- This hub carries a driven wheel of a 750 kg floor machine on a fixed hollow axle. A pull pin couples it to the drive shaft.
- Datum: the inner face of the inner bearing, measured outward.
- Two 6010 bearings (50 × 80 × 16) lie at 0 to 16 and 46 to 62 mm. The axle stands still and the hub turns.
- The wheel has a 5 mm disc with its inner face at 61 mm, a 136 mm centre bore, and five M10 screws on a 162 mm circle. Inside, its rim is 194 mm across. The tyre's middle is at 49 mm.
- The clutch disc starts at 72 mm. Its 12 mm pin, on a 53 mm radius, reaches in to 60 mm.
- Screw heads on the axle's flange end 3 mm before the datum.
- Loads: 3.9 kN on the wheel, 190 N m peak torque.
- Wet floors; 300 a year.

Because the hub turns under a load that stands still, the outer rings must be tight: both seats are 79.98 mm. A 73 mm land between them sets the 30 mm gap. The seats are ground in one holding so that they line up. The tyre's middle falls between the bearings, and the outer one takes (49 − 8) / 46 = 89 percent of the load.

It is turned from C45. The body is 98 mm across and widens to a 186 mm flange, 14 mm thick, which clears the rim by 4 mm all round. The M10 threads run right through this flange. A 135.8 mm pilot centres the wheel, so the screws only clamp.

Five 13 mm holes in the end face take the clutch pin, so the wheel need turn no more than 72 degrees to find one. At peak torque the pin presses with 190 / 0.053 = 3.6 kN, or 27 MPa over 11 mm.

The part in CadQuery (millimetres):

```python
"""Wheel hub."""

import cadquery as cq

IN_BORE = 0.02
B6010 = (50, 80, 16)
LOCK_HOLE = 13
WHEEL_BEARINGS = (311, 357)
WHEEL_FACE = 372
WHEEL_PILOT = 136
WHEEL_HUB_END = 382
WHEEL_BOLTS = 5
WHEEL_BOLT_R = 81
CLUTCH_R = 53
CLUTCH_HOLES = 5

face, end = WHEEL_FACE - WHEEL_BEARINGS[0], WHEEL_HUB_END - WHEEL_BEARINGS[0]
lead = 1
barrel_r = 98 / 2
flange_r = WHEEL_BOLT_R + 12
pilot_r = (WHEEL_PILOT - 0.2) / 2
seat_r = (B6010[1] - IN_BORE) / 2
shoulder_r = (B6010[1] - 7) / 2
shoulder_low, shoulder_high = B6010[2], WHEEL_BEARINGS[1] - WHEEL_BEARINGS[0]

# Half the section, with a lead-in at each outer corner
section = [
    (seat_r + lead, 0),
    (barrel_r - lead, 0),
    (barrel_r, lead),
    (barrel_r, face - 14),
    (flange_r - lead, face - 14),
    (flange_r, face - 14 + lead),
    (flange_r, face - lead),
    (flange_r - lead, face),
    (pilot_r, face),
    (pilot_r, end - lead),
    (pilot_r - lead, end),
    (seat_r + lead, end),
    (seat_r, end - lead),
    (seat_r, shoulder_high),
    (shoulder_r + lead, shoulder_high),
    (shoulder_r, shoulder_high - lead),
    (shoulder_r, shoulder_low + lead),
    (shoulder_r + lead, shoulder_low),
    (seat_r, shoulder_low),
    (seat_r, lead),
]

hub = (
    cq.Workplane("XZ")
    .polyline(section)
    .close()
    .revolve(360, (0, 0, 0), (0, 1, 0))
)
hub = (
    hub.faces(">Z")
    .workplane(origin=(0, 0, end))
    .polarArray(WHEEL_BOLT_R, 180 / WHEEL_BOLTS, 360, WHEEL_BOLTS)
    .hole(10)
)
hub = (
    hub.faces(">Z")
    .workplane(origin=(0, 0, end))
    .polarArray(CLUTCH_R, 0, 360, CLUTCH_HOLES)
    .hole(LOCK_HOLE, 15)
)

result = hub
```
